Design the rigid palm of a prosthetic hand, which backs a soft cover 1.2 mm thick and takes up to about 100 N of grip. From the middle of the wrist plate's underside, x runs to the thumb, y to the palm and z to the fingers. The finished hand grows from 50 mm wide at the wrist to 84 mm at the knuckles, z = 83, while its palm side falls from y = 24 to 9. The frame's face at y = -7.5 has M2 threads, 6 mm deep, at x, z = 14.1, 65 and -5.2, 60. The back shell ends at y = -8; between z = 18 and 68 the cover's 1.5 mm lip lies on that edge and must be squeezed by a fifth. The thumb's root sweeps the palm face from x = -5 outward for z = 8 to 38, and from x = 22 up to z = 51. A 17.4 mm gear turns at x, y = 24, 0.3, z = 32 to 34. A driver must reach screws along y at x, z = 14.3, 52; -4.3, 46; -8, 24. The shell stands between the wrist plate's flange, which ends at z = 2, and the frame's knuckle bar, which starts at z = 83.3 + 0.147x. The folded fingers need the palm side open above z = 85 at the index and 75 at the little finger, where a ledge of the frame, z = 71 to 75, stands out to y = 10. We build 200 hands a year.

This is a thin curved wall with local cut-outs for its neighbours. Sintered PA12 suits it: 200 a year don't pay for a mould, and the posts and gear pocket need no draft.

- The wall is 1.2 mm and follows the hand's surface 1.2 mm below it, so the cover finishes flush.
- Two 6.4 mm posts run from the frame's face at y = -7.5 to the wall and carry grip force straight through. They are added after the cut for the lip, which crosses the whole palm: it would end them at y = -6.8, 0.7 mm short of the frame, and the screws would bend the wall inward. The screw heads sit only 3 mm above the frame, in 4.3 mm wells, so short M2 screws do.
- Along the lip the edge stands back to y = -6.8. That leaves 1.2 mm for 1.5 mm of rubber.
- The thumb's opening is two overlapping rectangles, 53 x 31 and 26 x 44 mm, with 5 mm corners. It follows the sweep and keeps the rest of the palm closed.
- A 19 mm round pocket clears the gear by 0.8 mm, and three 4.5 mm holes let the driver through.

CAD program (CadQuery, mm):

```python
"""Palm shell. Carries the rubber cover."""

import math
import cadquery as cq

FINGERS = {
    "index": ((24, -10.5, 100), 0),
    "middle": ((3, -12, 101), 2),
    "ring": ((-18, -10.5, 97.5), 5),
    "little": ((-38.5, -6, 90), 10.5),
}
MODULE = 0.3
PINION_TEETH = 16
WHEEL_TEETH = 56
SCREW_Y = MODULE * (PINION_TEETH + WHEEL_TEETH) / 2
LEDGE_TOP = -15
LEDGE_REAR = -19
SHELF_END = -25
SHELF_BACK = -1
SHELF_FACE = 5
EAR_W = 16.6
BEARING_W = 4
WEB_REAR = -61.5
WHEEL_HUB = 0.5
WHEEL_W = 1.8
STATION_EDGES = (40, 13.5, -7.5, -26.4, -55)
BAR_Z, BAR_SLOPE = 83.3, 0.147  # the slanting seam between the knuckle bar and both shells
FOOT_TOP = 8
RIB_FACE = -7.5
BACK_SCREWS = [(14.3, 52), (-4.3, 46), (-8, 24)]
PALM_SCREWS = [(14.1, 65), (-5.2, 60)]
PALM = [
    (1, -25, 25, -24, 24, 2.3, 0, 0),
    (10, -32, 30.5, -24.5, 24, 2.7, 0.0005, 0),
    (22, -38.5, 34.5, -25, 21, 3.3, 0.0015, 0.01),
    (40, -42.5, 36, -26, 14, 3.8, 0.0025, 0.05),
    (60, -46.5, 36, -26.5, 10.2, 4.2, 0.003, 0.1),
    (70, -48, 36, -25.8, 9.5, 4.3, 0.0033, 0.125),
    (BAR_Z + 1, -49, 35.5, -20.6, 8.8, 4.5, 0.0036, BAR_SLOPE),
]
COVER_WALL = 1.2
PALM_WALL = 1.2
SEAM_Y = -8
SHELL_Z = 2.3
CUFF_Z = 16
COVER_LIP = 1.5
LIP_TOP = 68


def station(name):
    place, lean = FINGERS[name]
    return cq.Plane(cq.Location(place, (0, 1, 0), -lean))


BAR_SEAM = cq.Plane(origin=(0, 0, BAR_Z), xDir=(1, 0, BAR_SLOPE), normal=(-BAR_SLOPE, 0, 1))


def block(x0, x1, y0, y1, z0, z1, plane="XY"):
    return cq.Workplane(plane).transformed(offset=(x0, y0, z0)).box(x1 - x0, y1 - y0, z1 - z0, centered=False)


def rods(spots, d, y0, y1):
    """Rods along y at the given (x, z) spots."""
    return cq.Workplane("XZ", origin=(0, y0, 0)).pushPoints(spots).circle(d / 2).extrude(y0 - y1)


def running(steps):
    """The distance run at the start and after each step."""
    run = [0]
    for step in steps:
        run.append(run[-1] + step)
    return run


def step_at(run, s):
    """The number of the step that distance s falls in."""
    return sum(r <= s for r in run) - 1


def oval(a, b, fullness, count=28):
    """Evenly spaced points round a section: fullness 2 is an ellipse, 6 nearly square."""
    power = lambda v: math.copysign(abs(v) ** (2 / fullness), v)
    fine = [complex(a * power(math.cos(t)), b * power(math.sin(t))) for t in (math.radians(235 + k / 2) for k in range(721))]
    run = running(abs(q - p) for p, q in zip(fine, fine[1:]))
    spots = [(step_at(run, s), s) for s in (run[-1] * k / count for k in range(count))]
    points = [fine[i] + (fine[i + 1] - fine[i]) * (s - run[i]) / (run[i + 1] - run[i]) for i, s in spots]
    return [(p.real, p.imag) for p in points]


def closed_curve(points):
    """A smooth closed curve in four quarters."""
    points, n = [cq.Vector(p) for p in points] * 2, len(points) // 4
    heading = lambda k: ((points[k + 1] - points[k - 1]) * 8 - points[k + 2] + points[k - 2]) / 12
    return cq.Wire.assembleEdges([
        cq.Edge.makeSpline(points[k:k + n + 1], tangents=[heading(k), heading(k + n)], parameters=list(range(n + 1)), scale=False)
        for k in range(0, 4 * n, n)
    ])


def faired(rows, count):
    """Rows at even steps, on curves that pass through the given ones and never overshoot them."""
    steps = [math.hypot(b[0] - a[0], max(abs(v - u) for u, v in zip(a[1:5], b[1:5]))) for a, b in zip(rows, rows[1:])]
    rates = [[(v - u) / h for u, v in zip(a, b)] for a, b, h in zip(rows, rows[1:], steps)]
    slopes = [rates[0], *([2 * p * q / (p + q) if p * q > 0 else 0 for p, q in zip(a, b)] for a, b in zip(rates, rates[1:])), rates[-1]]
    run, out = running(steps), []
    for s in (run[-1] * i / (count - 1) for i in range(count)):
        k = min(step_at(run, s), len(steps) - 1)
        t, h = (s - run[k]) / steps[k], steps[k]
        out.append([(1 + 2 * t) * (1 - t) ** 2 * a + t * (1 - t) ** 2 * h * p + t * t * (3 - 2 * t) * b + t * t * (t - 1) * h * q
                    for a, b, p, q in zip(rows[k], rows[k + 1], slopes[k], slopes[k + 1])])
    return out


def section(z, x0, x1, y0, y1, fullness=2, arch=0, slant=0):
    points = [(u + (x0 + x1) / 2, v + (y0 + y1) / 2) for u, v in oval((x1 - x0) / 2, (y1 - y0) / 2, fullness)]
    return closed_curve([(x, y + arch * (x - 2) ** 2, z + slant * x) for x, y in points])


def skin(rows, wall=0, count=18):
    """A smooth body along z through rows (z, x0, x1, y0, y1, ...); with a wall, the room inside it."""
    rows, sections = faired(rows, count), []
    for k, row in enumerate(rows):
        a, b = rows[max(k - 1, 0)], rows[min(k + 1, count - 1)]
        sides = [row[i] + wall * min(math.hypot(1, (b[i] - a[i]) / (b[0] - a[0])), 2.2) * (1 if i % 2 else -1) for i in range(1, 5)]
        sections.append(section(row[0], *sides, *row[5:]))
    return cq.Workplane(obj=cq.Solid.makeLoft(sections))


BEARING_REAR = WEB_REAR - BEARING_W
WHEEL_REAR = BEARING_REAR - WHEEL_HUB - WHEEL_W


def stepped(y0, y1, z0, z1, reach=30):
    """One block at each finger's station, side by side across the palm; the outer two end at reach from their finger."""
    blocks = cq.Workplane()
    for k, name in enumerate(FINGERS):
        own = block(-reach if name == "little" else -30, reach if name == "index" else 30, y0, y1, z0, z1, station(name))
        own = own.intersect(block(STATION_EDGES[k + 1], STATION_EDGES[k], -60, 60, 0, 160))
        blocks = blocks.add(own.solids().vals())
    return blocks


def palm_skin(wall=0):
    return skin(PALM, wall, 14)


LIP_SEAT = block(-60, 60, SEAM_Y, SEAM_Y + COVER_LIP, CUFF_Z + 2, LIP_TOP)
SHELF_ROOT = block(0, EAR_W / 2 + 1, SHELF_BACK - 0.2, SHELF_FACE, LEDGE_TOP, 0, station("index"))  # room for the milled corner under the knuckle bar
PALM_SEAT = RIB_FACE + 3

posts = rods(PALM_SCREWS, 6.4, RIB_FACE, 20).intersect(palm_skin(COVER_WALL + PALM_WALL / 2))

above_seam = cq.Workplane(BAR_SEAM).workplane(offset=-0.15).rect(300, 300).extrude(60)
shell = (
    palm_skin(COVER_WALL)
    .cut(palm_skin(COVER_WALL + PALM_WALL))
    .intersect(block(-60, 60, SEAM_Y, 40, SHELL_Z, 110))
    .cut(above_seam)
    .cut(stepped(SHELF_FACE + 1, 40, LEDGE_TOP, 20, 10))
    .cut(SHELF_ROOT)
    .cut(LIP_SEAT.translate((0, -0.2 * COVER_LIP, 0)))
    .union(posts)  # after the lip's cut, which would part them from the frame
    .cut(block(-6, 10, SCREW_Y, 30, LEDGE_REAR - 0.3, 0, station("little")))
    .cut(block(-EAR_W / 2 - 1.2, 0, -5, SHELF_FACE, SHELF_END, 0, station("little")))
)

# room for the wheel
wheel_room = (
    cq.Workplane(station("index"))
    .transformed(offset=(0, SCREW_Y, WHEEL_REAR - 1))
    .circle((MODULE * (WHEEL_TEETH + 2) + 1.6) / 2)
    .extrude(BEARING_REAR + 0.5 - (WHEEL_REAR - 1))
)
shell = shell.cut(wheel_room)

# opening for the thumb's whole swing
low, high = (
    block(47 - width, 47, 7.5, 37.5, FOOT_TOP - 0.6, FOOT_TOP - 0.6 + height).edges("|Y").fillet(5)
    for width, height in ((53, 31), (26, 44))
)
shell = shell.cut(low.union(high))

shell = (
    shell
    .cut(rods(PALM_SCREWS, 2.3, RIB_FACE, 20))
    .cut(rods(PALM_SCREWS, 4.3, PALM_SEAT, 20))
    .cut(rods(BACK_SCREWS, 4.5, 0, 30))  # ways for the driver
)

result = shell
```
